- Top plate of a glue robot's base: it joins the two base sides and carries the table drive. 400 a year.
- Datum: x from the centre line, y from the machine's front datum.
- Side ledges: x ±184 to ±204, where walls rise; M5 threads at x ±192, y 38, 228, 370, 512. Free length y 22 to 540.
- The drive bed hangs underneath: M5 threads at x ±57, y 113, 243, 373, 503. Its rails and blocks rise through the plate within x ±44.5, y 98 to 518, and the rails' shoulders stand 2 mm into it at x ±37 to ±39, y 97 to 522.
- Cross bars on top: M4 screws at x ±37, y 31.5, 85, 531. Buffers on the rear two push with up to 720 N along y.
- Thin sheets slide over the top from x ±55.5 outward, so nothing may stand proud there.
- Underneath, a 90 x 140 board (centre x −125, y 128), a 115 x 215 power supply (x 125, y 370), three motor drivers (x −125, y 302, 382, 462) and the relay, filter, fuse and terminals (x 71 to 182, y 63 to 185) need access from above.
- One M4 earth point.

The plate has to be flat, stiff and mostly open. I laser-cut it from 8 mm 6061, which gives the M4 screws up to two diameters of thread without inserts. At 407.4 x 517.4 it drops between the walls and ends with 0.3 mm to spare all round.

The middle window is 94 wide, 2.5 mm clear of the guide blocks on each side. Four hatches, 118 wide and 145 or 230 long, open over the electronics. Between window and hatches remain 19 mm strips, and the bed's screws run down their middle. A 55 mm bar crosses between front and rear hatches and takes the earth screw.

All M5 holes are countersunk so that the sheets slide over the heads. The narrowest place is beside the rear hatches, where the countersink of an outer M5 screw leaves 2.4 mm at the top face.

The part in CadQuery (millimetres):

```python
"""Deck plate."""

import cadquery as cq


def pm(size, about=0):
    """The two places that lie a size to either side."""
    return (about - size, about + size)


def grid(xs, ys):
    """Every combination of the coordinates."""
    return [(x, y) for x in xs for y in ys]


def row(count, pitch, about=0):
    return tuple(about + (k - (count - 1) / 2) * pitch for k in range(count))


CLEAR = {3: 3.4, 4: 4.5, 5: 5.5, 6: 6.6, 8: 9}
BASE_REAR = 540
FRONT_REAR = 22
DECK_T = 8
DECK_HALF = 203.7
HATCH_X, HATCH_W, HATCHES = 125, 118, ((55, 200), (255, 485))  # two under each thin sheet, for wiring and service
CROSS_BAR_Y = 228  # between the hatches
DECK_SCREW_X, DECK_SCREW_Y = 192, (38, CROSS_BAR_Y, 370, 512)
DECK_WINDOW = (47, 96, 523)  # half width, front, rear
DECK_EARTH = (HATCH_X, CROSS_BAR_Y)
OVERRUN = 2  # from each end of the travel to its buffers
BUFFER_H = 15
TRAVEL = 300
CARRIAGE_L = 100
Y_MID = 308
BED_SCREWS = grid(row(4, 130), pm(57))
Y_COVER_ENDS = (25.5, 537)
Y_BLOCK, Y_BLOCK_SCREWS = (110, 12, 18), pm(37)
Y_STOP_U = TRAVEL / 2 + OVERRUN + CARRIAGE_L / 2 + BUFFER_H
Y_BLOCK_Y = (Y_COVER_ENDS[0] + Y_BLOCK[1] / 2, *pm(Y_STOP_U + Y_BLOCK[1] / 2, Y_MID))  # the outer two carry the cover, the rear two the buffers


def slab(size, radius, points, depth):
    """Rounded rectangles at the points, drawn up by depth."""
    return cq.Workplane("XY").pushPoints(points).rect(*size).extrude(depth).edges("|Z").fillet(radius)


half, front, rear = DECK_WINDOW
y0, y1 = FRONT_REAR + 0.3, BASE_REAR - 0.3

part = (
    cq.Workplane("XY", origin=(0, (y0 + y1) / 2, 0))
    .box(2 * DECK_HALF, y1 - y0, DECK_T, centered=(True, True, False))
    .cut(slab((2 * half, rear - front), 5, [(0, (front + rear) / 2)], DECK_T))
)
for start, end in HATCHES:
    part = part.cut(slab((HATCH_W, end - start), 5, grid(pm(HATCH_X), [(start + end) / 2]), DECK_T))

result = (
    part.faces(">Z")
    .workplane(origin=(0, 0, DECK_T))
    # For ISO 10642 heads.
    .pushPoints(grid(pm(DECK_SCREW_X), DECK_SCREW_Y) + [(v, Y_MID + u) for u, v in BED_SCREWS])
    .cskHole(CLEAR[5], 2 * 1.12 * 5, 90)
    .pushPoints(grid(Y_BLOCK_SCREWS, Y_BLOCK_Y))
    .hole(4)
    .pushPoints([DECK_EARTH])
    .hole(4)  # earth point, left bare
)
```
